- Carries a camera behind its window and presses the window's seal home.
- Datum: optical axis at the window frame's back face; y up, x to the right seen from the front, distances run backward.
- Window frame: six M3 threads on a 94 mm circle, first at 0°. An O-ring 79 × 2.5 must be pressed flush with this face all round. Keep a 76 mm view open.
- Camera: up to 300 g. Its foot lies 56 below the axis, with M4 threads on the centre line 40 and 80 mm back.
- In one of two pods a wiper motor, 16 mm across, passes at (−47, −24). The same piece should serve both.
- Room: pod radius 61 above the axis, but 58 to either side; below it, upright sides to 37 down, then sloping in to a floor 72 wide, 64 below the axis. Four screw bosses, 11 mm across, at (±40, 40) and (±35, −62). A clamp from 105 mm back.
- Any attitude, shocks of 5 g. Dry, −10 to 60 °C.
- 400 a year.

One folded piece can do both jobs: an upright ring that presses the O-ring and a shelf that carries the camera. It is laser cut from 2 mm 5052 and bent once, so the camera's height depends on a single fold.

The ring has a 76 mm opening and covers the O-ring's whole circle. Six 3.4 mm holes take its screws. A round notch of 19 mm diameter in the ring's edge clears the wiper motor; it stays outside the seal, so the same sled fits the pod without a wiper.

The shelf is 56 mm wide and 95 long, 10 mm short of the clamp. At 5 g a 300 g camera pulls with 15 N about 55 mm from the fold, which gives 22 MPa, so no ribs are needed. Tumbling takes the burrs off. Inside the closed pod it needs no coat.

The model, in build123d:

```python
"""Camera sled. Presses the pane into its bezel, the window frame, and carries the camera.
The origin is the brief's datum; z points forward, so distances back are negative."""

import math
from build123d import *

Y = Vector(0, 1, 0)
Z = Vector(0, 0, 1)
UP, DOWN = (Align.CENTER, Align.CENTER, Align.MIN), (Align.CENTER, Align.CENTER, Align.MAX)
CLEAR = {3: 3.4, 4: 4.5, 5: 5.5, 6: 6.6, 8: 9}  # ISO 273 clearance holes


def polar(r, *angles):
    return [(r * math.cos(math.radians(a)), r * math.sin(math.radians(a))) for a in angles]


def slope(degrees):
    return math.tan(math.radians(degrees))


SHEET = 2
APERTURE = 76
SLED_SCREWS = polar(47, *range(0, 360, 60))
SLED_Y = -56
CAMERA_SCREWS = (-40, -80)
WIPER_AT = (-47, -24)


def at(point, z=Z, x=None):
    return (Plane(point, z_dir=z) if x is None else Plane(point, x, z)).location


def on(face, points):
    """Places at points of a face, which is a height, a plane or a place."""
    face = Pos(0, 0, face) if isinstance(face, (int, float)) else face.location if isinstance(face, Plane) else face
    return [face * Pos(*point) for point in points]


def mirrored(points):
    """A right half, closed by its mirror image."""
    return [*points, *[(-x, y) for x, y in points[::-1] if x]]


def drill(places, d, depth):
    with Locations(*places):
        Cylinder(d / 2, depth, align=DOWN, mode=Mode.SUBTRACT)


def rod(d, z0, z1, places=((0, 0),), mode=Mode.ADD):
    with Locations(*[(x, y, min(z0, z1)) for x, y in places]):
        Cylinder(d / 2, abs(z1 - z0), align=UP, mode=mode)


def strip(rows):
    """The facets of a sheet whose bends all run along x: rows of half width, y and z."""
    return [[(-w, y, z), (w, y, z), (w2, y2, z2), (-w2, y2, z2)] for (w, y, z), (w2, y2, z2) in zip(rows, rows[1:])]


def fold(facets, t, radius=None):
    """Sheet of thickness t behind anticlockwise facets, bent wherever two of them share an edge."""
    radius = radius or t
    facets = [[Vector(p) for p in facet] for facet in facets]
    sides = [list(zip(f, f[1:] + f[:1])) for f in facets]
    normals = [sum((a.cross(b) for a, b in side), Vector()).normalized() for side in sides]
    hinges = [(i, j, a, b) for i in range(len(facets)) for j in range(i) for a, b in sides[i] if (b, a) in sides[j]]
    solids = []
    for i, j, a, b in hinges:
        along, angle = (b - a).normalized(), normals[i].get_angle(normals[j])
        into = {i: normals[i].cross(along), j: along.cross(normals[j])}
        reach = radius + t if normals[i].dot(into[j]) < 0 else -radius
        setback, ends = abs(reach) * slope(angle / 2), {}
        for k, way in into.items():
            kept, ends[k] = [], []
            for p, q in zip(facets[k], facets[k][1:] + facets[k][:1]):
                u, v = (p - a).dot(way) - setback, (q - a).dot(way) - setback
                kept += [p] * (u > 0)
                if (u > 0) != (v > 0):
                    kept.append(p + (q - p) * (u / (u - v)))
                    ends[k].append(((kept[-1] - a).dot(along), len(kept) - 1))
            facets[k] = kept
        low, high = max(min(e)[0] for e in ends.values()), min(max(e)[0] for e in ends.values())
        for k in into:
            for (s, index), end in zip(sorted(ends[k]), (low, high)):
                if abs(s - end) < 2 * t:
                    facets[k][index] += along * (end - s)
        start = a + into[i] * setback
        edge = [start + along * s - normals[i] * depth for s, depth in ((low, 0), (high, 0), (high, t), (low, t))]
        solids.append(Solid.revolve(Face(Wire.make_polygon(edge)), angle, Axis(start - normals[i] * reach, normals[i].cross(normals[j]))))
    solids += [Solid.extrude(Face(Wire.make_polygon(f)), n * -t) for f, n in zip(facets, normals)]
    return solids[0].fuse(*solids[1:], tol=1e-5).clean()


wide, low = 28, SLED_Y - SHEET
ring = [(x, y, 0) for x, y in mirrored([(wide, low), (wide + 2, low + 10), (52, -22), (52, 17), (24, 48)])]
with BuildPart() as sled:
    add(fold([ring, *strip([(wide, low, CAMERA_SCREWS[1] - 15), (wide, low, 0)])], SHEET))
    rod(APERTURE, -SHEET, 0, mode=Mode.SUBTRACT)
    rod(19, -SHEET, 0, [WIPER_AT], Mode.SUBTRACT)
    drill(on(0, SLED_SCREWS), CLEAR[3], SHEET)
    drill([at((0, SLED_Y, z), Y) for z in CAMERA_SCREWS], CLEAR[4], SHEET)

result = sled.part
```
